- Stiffens the large, flat service doors of a public kiosk, so that they don't drum or buckle when someone leans on them.
- Door: 1.5 mm steel sheet, up to 1.9 m high. These members stand upright on its inner face in pairs, 110 mm in from each side edge.
- Ties: a 20 mm square cross member joins each pair at top and at bottom, flush with their ends.
- Room with the door shut: between horizontal frame tubes at least 880 mm apart. The kiosk's contents begin 40 mm behind the sheet.
- Load: a 100 N push by hand at mid-length.
- The doors are swung by hand every day, so weight counts.
- 1440 a year.

I want depth behind the sheet for little weight, which points to a closed tube. A 20 x 20 x 1.5 mm S235 tube, sawn to 840 mm, weighs about 0.7 kg. It uses half of the 40 mm behind the door and leaves 20 mm in front of the contents. Its length leaves some 20 mm to the frame tubes at each end in the tightest place.

Taken as a beam held at its ends, it sees 100 x 840 / 4 = 21 N m. With about 600 mm³ of section modulus that is 35 MPa, and it bends about 1 mm. The sheet welded to it helps further.

The 1.5 mm wall equals the door's thickness, so short stitch welds heat both alike and the sheet stays flatter. There are no holes, and the piece can't be fitted the wrong way round. It is powder coated with the door.

The model, in CadQuery:

```python
"""Door rib."""

import cadquery as cq

SHEET = 1.5
RIB = 20
RIB_LENGTH = 840


def pad(size, r, depth):
    """Rounded rectangle, extruded to half the depth each way."""
    return (
        cq.Workplane("XY")
        .rect(size[0], size[1])
        .extrude(depth / 2, both=True)
        .edges("|Z")
        .fillet(r)
    )


def box_tube(w, h, length, wall):
    outer = pad((w, h), 2 * wall, length)
    return outer.cut(pad((w - 2 * wall, h - 2 * wall), wall, length))


result = box_tube(RIB, RIB, RIB_LENGTH, SHEET)
```
